- Closes a flat, greased gearbox from above and steadies its shafts.
- Datum: robot centre at floor level; x right, y forward, z up, in mm.
- Base: rim at z 41, round trays of 19.5 inner and 20.8 outer radius at each wheel; an open bay between them, of 8.1 inner and 10 outer radius, at (18, 66); the motor's seat, of 14.6 radius, at (47, 91); cored for 2.6 mm screws at (±84, 15.8), (−1.8, 34.9), (−21.2, 75.6), (75.8, 60.7).
- 2 mm pins, tops at z 44: (−52.2, 55.9), (−16.3, 52.9), (18.9, 45.4), (52.9, 57.2). Gear hubs end at 40.6.
- Cluster gear at (37.8, 72.0): wheel 37 across at z 42–45, hub to 45.8, pin to 50.
- Motor pinion at (47, 91), top 48.6; two M2 screw heads 8.5 from its axis, tops at 42.6. Gear hub at (0, 85), top 46.4.
- Brush shafts at (±84, 39): 6 mm spigots to z 43.8, about 6 N sideways at stall.
- Circuit board above: underside z 50.3, x −48 to 38, y 76 to 111.
- Five 1.3 mm leads cross at (−62, 46), z 45.6, and must stay put.
- Needed: 100,000 a year.

Most of the train lies below z 41, so a 1.4 mm plate covers it. Apart from pins, spigots and the motor's screw heads, only the cluster gear, the motor pinion and the gear hub at (0, 85) rise above, and hoods cover them. The largest has its roof at z 49.6, which leaves 0.7 mm under the board.

Each pin enters a 2.1 mm blind bore with 0.4 mm above its end, so the cover traps the pins without pressing on them. The plate stops the idler hubs, and a boss inside the hood stops the cluster gear, both with 0.4 mm of play. The brush spigots run in 6.2 mm bores 3 mm long, which take the sideways push.

A comb with two slots holds the leads one above the other. Each slot widens evenly from 1.1 mm at its floor to 1.2 mm under its flared mouth, so it squeezes the 1.3 mm leads by 0.1 to 0.2 mm, and they stay.

Five 3.1 mm holes pass the screws. The part is to be moulded in ABS without slides, so the comb's slots have no necks for the leads to snap under. Necks of 1.1 mm over slots of 1.5 mm would be undercut by 0.2 mm a side, and the steel around the teeth leaves them no room to spring: the middle tooth, 2.1 mm wide at the necks, would have to pass a gap of 1.7 mm. The widening slots draw freely.

CAD program (build123d, mm):

```python
"""Gearbox cover."""

from math import acos, atan2, cos, degrees, dist, radians, sin, tan
from build123d import *

def ahead(start, length, angle):
    """The place that lies so far from start, at that angle from +x."""
    return start[0] + length * cos(radians(angle)), start[1] + length * sin(radians(angle))


def bearing(a, b):
    return degrees(atan2(b[1] - a[1], b[0] - a[0]))


def between(a, b, length):
    """The place that lies so far from both a and b, to the left of the way from a to b."""
    return ahead(a, length, bearing(a, b) + degrees(acos(dist(a, b) / 2 / length)))


def both(*spots):
    """Each place and its mirror image across the centre line, left first."""
    return [(side * x, y) for x, y in spots for side in (-1, 1)]


BASE = (Align.CENTER, Align.CENTER, Align.MIN)
CUT = Mode.SUBTRACT
THIN = 1.4
DRAFT = 1
RIB_DRAFT = 0.75
BOSS_D = 5.2
CLEAR_D = 3.1
TURRET_AT = (0, 85)
BUSH_D = 9.2
BUSH_Z1 = 40.7
TIP_D = 2.6
PLAY = 0.2
BRUSH_SPOTS = both((84, 39))
SPIGOT_D = 6
MODULE = 0.5
WHEEL_TEETH = 72
PINION_TEETH = 12
SHIFT = 0.3
FACE = 3
WIDE_MESH = MODULE * WHEEL_TEETH
PINION_MESH = MODULE * ((WHEEL_TEETH + PINION_TEETH) / 2 + SHIFT)
INNER_LEFT = ahead(TURRET_AT, WIDE_MESH, -117)
INNER_RIGHT = ahead(INNER_LEFT, WIDE_MESH, -12)
IDLER_GEAR_SPOTS = [between(BRUSH_SPOTS[0], INNER_LEFT, WIDE_MESH), INNER_LEFT, INNER_RIGHT, between(INNER_RIGHT, BRUSH_SPOTS[1], WIDE_MESH)]
MOTOR_AT = (47, 91)
CLUSTER_AT = between(IDLER_GEAR_SPOTS[3], MOTOR_AT, PINION_MESH)
WHEEL_SPOTS = [*BRUSH_SPOTS, *IDLER_GEAR_SPOTS, TURRET_AT, CLUSTER_AT]
SPLIT_Z = 41
UPPER_Z = 42
HOOD_Z = 48.2
TRAY_R, NEST_R, HUB_D = 19.4, 14.6, 5
PIN_D = 2
PIN_Z = 32
PIN_L = 12
LONG_PIN_L = 18
CUP_D, CUP_Z, SHAFT_TOP, BLIND = BUSH_D + 1, BUSH_Z1 + 0.3, 45.4, 1  # the turret gear is cupped over the bush; a shaft is pressed home against the floor of a blind bore
EAR_REACH, BAY_AT, BAY_D = 23.2, (18, 66), 16  # the bay joins the round trays ahead of the third idler
EAR_SPOTS = [*(ahead(s, EAR_REACH, -90) for s in BRUSH_SPOTS), between(INNER_RIGHT, INNER_LEFT, EAR_REACH),
             between(INNER_LEFT, TURRET_AT, EAR_REACH), between(IDLER_GEAR_SPOTS[3], BRUSH_SPOTS[1], EAR_REACH)]
MOTOR_SHAFT_L = 8
MOTOR_Z = SPLIT_Z - THIN
WIRE_D = 1.3
WIRE_PITCH = 1.4
COMB_X, COMB_Y, COMB_Z = {"fan": -60, "cell": -63.2}, 46, 45.6  # the clip on the gearbox cover


def rect(x0, x1, y0, y1, r=0, grow=0):
    with BuildSketch() as s:
        with Locations(((x0 + x1) / 2, (y0 + y1) / 2)):
            Rectangle(abs(x1 - x0) + 2 * grow, abs(y1 - y0) + 2 * grow)
        if r:
            fillet(s.vertices(), r + grow)
    return s.sketch


def outline(points, rounds=()):
    """A polygon; rounds gives (corner number, radius) for its rounded corners."""
    with BuildSketch() as s:
        Polygon(*points, align=None)
        for k, r in rounds:
            fillet(s.vertices().sort_by_distance((*points[k], 0))[0], r)
    return s.sketch


def pad(sketch, z0, z1, draft=DRAFT, mode=Mode.ADD):
    """Extrudes a sketch from its root at z0 up or down to z1; it narrows by the draft."""
    prism = extrude(sketch, amount=abs(z1 - z0), dir=(0, 0, 1), taper=draft, mode=Mode.PRIVATE)
    add(Pos(0, 0, z0) * (prism if z1 > z0 else prism.mirror(Plane.XY)), mode=mode)


def post(spots, d, z0, z1, draft=DRAFT, mode=Mode.ADD):
    """Round bosses or cored holes, d across at z1 and wider by the draft toward their root at z0."""
    h = abs(z1 - z0)
    radii = (d / 2 + h * tan(radians(draft)), d / 2)
    with Locations(*((x, y, min(z0, z1)) for x, y in spots)):
        if draft:
            Cone(*(radii if z1 > z0 else radii[::-1]), h, align=BASE, mode=mode)
        else:
            Cylinder(d / 2, h, align=BASE, mode=mode)


def hole(spots, d, z0, z1, lead=0):
    """Straight holes from their mouth at z0 to z1, with a lead-in."""
    post(spots, d, z0, z1, 0, CUT)
    if lead:
        post(spots, d, z0, z0 + (lead if z1 > z0 else -lead), 45, CUT)


def wire_clip(xs, y, root_z, wire_z, wires):
    """A comb across the way of the leads; they lie one above the other in a slot at each x, which squeezes them and widens upward to draw."""
    foot, head, low, high = WIRE_D / 2 - 0.1, WIRE_D / 2 - 0.05, wire_z - wires * WIRE_PITCH / 2 - 0.1, wire_z + wires * WIRE_PITCH / 2
    pad(rect(min(xs) - 2.4, max(xs) + 2.4, y - 0.75, y + 0.75), root_z, high + 1.4, RIB_DRAFT)
    side = [(foot, low), (head, high + 0.5), (head + 0.45, high + 1.4)]
    for x in xs:
        extrude(Pos(x, y) * (Plane.XZ * outline([*side, *((-u, z) for u, z in side[::-1])])), amount=1, both=True, mode=CUT)


def gearbox_body(z0, z1):
    """The outline that base and cover share."""
    post(WHEEL_SPOTS, 2 * (TRAY_R + THIN), z0, z1)
    post([MOTOR_AT], 2 * NEST_R, z0, z1)
    post(EAR_SPOTS, BOSS_D + 0.8, z0, z1)
    post([BAY_AT], BAY_D + 4, z0, z1)


def hood(grow=0):
    """The rooms over the cluster gear, the motor pinion and the cup of the turret gear."""
    with BuildPart() as p:
        post([CLUSTER_AT], 2 * (TRAY_R - 0.2 + grow), SPLIT_Z, HOOD_Z + grow)
        post([MOTOR_AT], 2 * (NEST_R - THIN - 0.4 + grow), SPLIT_Z, HOOD_Z + grow)
        post([MOTOR_AT], HUB_D + 1.6 + 2 * grow, SPLIT_Z, MOTOR_Z + MOTOR_SHAFT_L + BLIND + 0.8 + grow)
        post([TURRET_AT], CUP_D + 2 * (THIN + 0.7 + grow), SPLIT_Z, CUP_Z + THIN + 0.8 + grow)
        post([TURRET_AT], TIP_D + 4.6 + 2 * grow, SPLIT_Z, SHAFT_TOP + BLIND + 0.8 + grow)
    return p.part


top = SPLIT_Z + THIN
with BuildPart() as p:
    gearbox_body(SPLIT_Z, top)
    add(hood(THIN))
    post(IDLER_GEAR_SPOTS, HUB_D + 0.4, top, PIN_Z + PIN_L + 1.6)
    post([CLUSTER_AT], HUB_D + 0.4, HOOD_Z, PIN_Z + LONG_PIN_L + 1.6)
    wire_clip(COMB_X.values(), COMB_Y, top, COMB_Z, 3)
    post(BRUSH_SPOTS, SPIGOT_D + 3.2, top, top + 1.6)
    add(hood(), mode=CUT)
    stop = UPPER_Z + FACE + 0.8 + 2 * PLAY
    post([CLUSTER_AT], HUB_D + 0.4, HOOD_Z, stop)
    hole(IDLER_GEAR_SPOTS, PIN_D + 0.1, SPLIT_Z, PIN_Z + PIN_L + 0.4, 0.3)
    hole([CLUSTER_AT], PIN_D + 0.1, stop, PIN_Z + LONG_PIN_L + 0.4, 0.3)
    hole(BRUSH_SPOTS, SPIGOT_D + PLAY, SPLIT_Z, top + 1.6, 0.3)
    hole(EAR_SPOTS, CLEAR_D, SPLIT_Z, top)

result = p.part
```
